Design the turning carrier that joins an outrunner motor's magnets to a quadcopter's propeller. Heights are from the motor's foot.

The magnet ring is 85 mm outside and 82 inside, and its top edge is at 34 mm. Magnets fill its bore up to 29 mm. The fixed core is 78 across, and its windings reach 32 mm high, out to 37 mm radius. The shaft is 9.99 mm, with a 12 mm head whose underside is at 60 mm and a flat centred at 44 mm. A spring and sleeve on the shaft push up at 35 mm.

The propeller sits at 60 mm, held by four M3 screws on a 20 mm circle; its hub is 28 across. It pulls up with 61 N and takes 1.8 N m, at up to 3,650 rpm. The windings' heat must escape upward. Some rain. We build 480 a year.

Balance matters most, so the bore, the ring's seat and the propeller's face are all turned, in 6061-T6.

A lip 81.94 across and 3.5 high centres the magnet ring, which is bonded on under an 85 mm flange. The web is 3 mm thick and clears the windings by 3 mm. A 28 mm boss, the size of the propeller's hub, rises to 60 mm, with four M3 threads 8 deep.

Lift presses the boss against the shaft's head, and torque goes straight from ring to propeller. The M4 grub screw on the shaft's flat therefore only makes the shaft turn along. It sits between the propeller's threads, at 45° to them.

Six windows between 19 and 37 mm radius let the heat out. The 6 mm spokes left see little: 10.7 N each at their middle, 28 mm from the axis, or 10.7 x 9 / 18 = 5.4 MPa.

The model, in build123d:

```python
"""Bell. Its z = 0 is the lip's lower edge, 30.5 mm above the motor's foot; BELL_Z and GRUB_Z are heights from the foot."""

import math
from functools import cache
from build123d import *

PITCH = {3: 0.5, 4: 0.7}
RUN_OUT = 3  # pitches of drilled hole under a blind thread
SHAFT_D = 10
STATOR_D = 78
BELL_D, RIM_D, BELL_Z, RIM_H, WEB_Z, BOSS_D, BELL_H = 85, 82, 30.5, 3.5, 4.5, 28, 29.5
BELL_OUTSIDE = [(RIM_D / 2 - 0.3, 0), (RIM_D / 2 - 0.03, 0.3), (RIM_D / 2 - 0.03, RIM_H), (BELL_D / 2, RIM_H), (BELL_D / 2, 6.5), (BELL_D / 2 - 1, 7.5),
                (BOSS_D / 2 + 2, 7.5), (BOSS_D / 2, 9.5), (BOSS_D / 2, BELL_H - 0.3), (BOSS_D / 2 - 0.3, BELL_H)]
BELL_INSIDE = [(STATOR_D / 2, 0), (STATOR_D / 2, WEB_Z), (SHAFT_D / 2 + 0.3, WEB_Z), (SHAFT_D / 2 + 0.01, WEB_Z + 0.3), (SHAFT_D / 2 + 0.01, BELL_H)]
BELL_WINDOWS, WINDOW_R, SPOKE_W, WINDOW_CORNER = 6, (19, 37), 6, 4
GRUB_Z = 44
PROP_SCREW_R = 10
PROP_THREAD = 8
HIGH = (Align.CENTER, Align.CENTER, Align.MAX)
SIDES = (-1, 1)


def circle_points(radius, count, start=45):
    return [(radius * math.cos(a), radius * math.sin(a)) for a in (math.radians(start + 360 * k / count) for k in range(count))]


def outline(points, plane=Plane.XZ):
    with BuildSketch(plane) as sketch:
        with BuildLine():
            Polyline(*points, close=True)
        make_face()
    return sketch.sketch


def section(outside, inside=None):
    """Half the section of a turned piece."""
    return outline(outside + (inside or [(0, outside[0][1]), (0, outside[-1][1])])[::-1])


@cache
def tapped(size, depth):
    """What a blind thread takes away, downward from z = 0."""
    with BuildPart() as cutter:
        Cylinder(size / 2, depth, align=HIGH)
        Cylinder((size - PITCH[size]) / 2, depth + RUN_OUT * PITCH[size], align=HIGH)
    return cutter.part


def radial(z, radius, angle=0):
    """A place on a round piece's side, looking outward."""
    return Rot(0, 0, angle) * Pos(radius, 0, z) * Rot(0, 90, 0)


def bell_window():
    with BuildSketch() as window:
        Polygon((0, 0), *[tuple(Vector(BELL_D, 0).rotate(Axis.Z, s * 180 / BELL_WINDOWS))[:2] for s in SIDES], align=None)
        offset(amount=-SPOKE_W / 2, kind=Kind.INTERSECTION)
        Circle(WINDOW_R[1], mode=Mode.INTERSECT)
        Circle(WINDOW_R[0], mode=Mode.SUBTRACT)
        fillet(window.vertices(), WINDOW_CORNER)
    return window.sketch


PROP_SCREWS = circle_points(PROP_SCREW_R, 4)
BELL_GRUB = radial(GRUB_Z - BELL_Z, BOSS_D / 2)


@cache
def make_bell():
    with BuildPart() as bell:
        revolve(section(BELL_OUTSIDE, BELL_INSIDE), Axis.Z)
        with BuildSketch():
            with PolarLocations(0, BELL_WINDOWS):
                add(bell_window())
        extrude(amount=BELL_H, mode=Mode.SUBTRACT)
        with Locations(*[(x, y, BELL_H) for x, y in PROP_SCREWS]):
            add(tapped(3, PROP_THREAD), mode=Mode.SUBTRACT)
        with Locations(BELL_GRUB):
            Cylinder(2, BOSS_D / 2, align=HIGH, mode=Mode.SUBTRACT)
    return bell.part


result = make_bell()
```
